A robot's base rotation ends when a pin pushes a sliding buffer against the end of a trough. The buffer is a steel tube, 50.8 mm outside and 44 mm inside, that folds in a crash. This block closes each end of it. All heights are from the tube's axis.

- It stays on the tube for good and must centre itself on it.
- A round bar of 15.875 mm, 39 mm below the axis, guides the buffer lengthwise.
- The trough is 66 mm wide, with upright corners of 9 mm radius. Its floor is 55 mm below the axis, and the turning table passes 32 mm above.
- The pin is upright, 40 mm in diameter, and bears on the outer face from 7 mm below the axis upward.
- The tube folds at 127 kN. The buffer is renewed after that.
- The buffer must not tip or turn on its bar.
- 2,000 a year, two per robot.

The block passes 127 kN from a narrow pin to a ring of tube wall, once. I mill it from S355 flat bar, which welds well and is stronger than plain mild steel. The plate is 10 mm thick. A spigot of 43.5 x 5 mm drops into the tube with 0.5 mm of play. It centres the block for welding and makes it 15 mm thick behind the pin. The plate may still take a set in a crash, which is acceptable as it is renewed with the tube.

It is 58 mm wide and rises 29 mm above the axis. That leaves a 3.6 mm ledge for the weld at the sides and top, and 3 mm under the table. The foot ends 0.4 mm above the trough's floor, so the buffer can't tip or turn round its bar. The bar's hole is 16.5 mm and slides freely.

A 5 mm chamfer round the outer face lets it lie flat against the trough's end, clear of the 9 mm corners.

CAD program (FreeCAD, mm):

```python
"""Drag block. y is up from the tube's axis, and z runs from the tube's end into the tube.

STOP_FLOOR, DRAG_Z (the tube's axis) and DRAG_BAR_Z are heights above the underside of the robot's base."""

import FreeCAD as App
import Part
from FreeCAD import Vector

EASY = 0.25  # comes off a spigot that only has to find its place

STOP_FLOOR = 200
CRUSH_D = 50.8
CRUSH_WALL = 3.4
DRAG_Z = 255
DRAG_HALF, DRAG_T, DRAG_CHAMFER, DRAG_SPIGOT = 29, 10, 5, (CRUSH_D - 2 * CRUSH_WALL - 2 * EASY, 5)
DRAG_OUTLINE = (-DRAG_HALF, DRAG_HALF, STOP_FLOOR + 0.4 - DRAG_Z, 29, 6)  # its foot runs just over the floor, which keeps it upright
DRAG_HOLE = 16
DRAG_BAR_Z = 216

u0, u1, v0, v1, r = DRAG_OUTLINE
block = Part.makeBox(u1 - u0, v1 - v0, DRAG_T, Vector(u0, v0, -DRAG_T))
corners = [e for e in block.Edges if abs(e.CenterOfMass.z + DRAG_T / 2) < 0.01]
block = block.makeFillet(r, corners)
rim = [e for e in block.Edges if abs(e.CenterOfMass.z + DRAG_T) < 0.01]
block = block.makeChamfer(DRAG_CHAMFER, rim)

spigot = Part.makeCylinder(DRAG_SPIGOT[0] / 2, DRAG_SPIGOT[1])
hole = Part.makeCylinder((DRAG_HOLE + 0.5) / 2, DRAG_T + 2, Vector(0, DRAG_BAR_Z - DRAG_Z, -DRAG_T - 1))

result = block.fuse(spigot).cut(hole).removeSplitter()
Part.show(result)
```
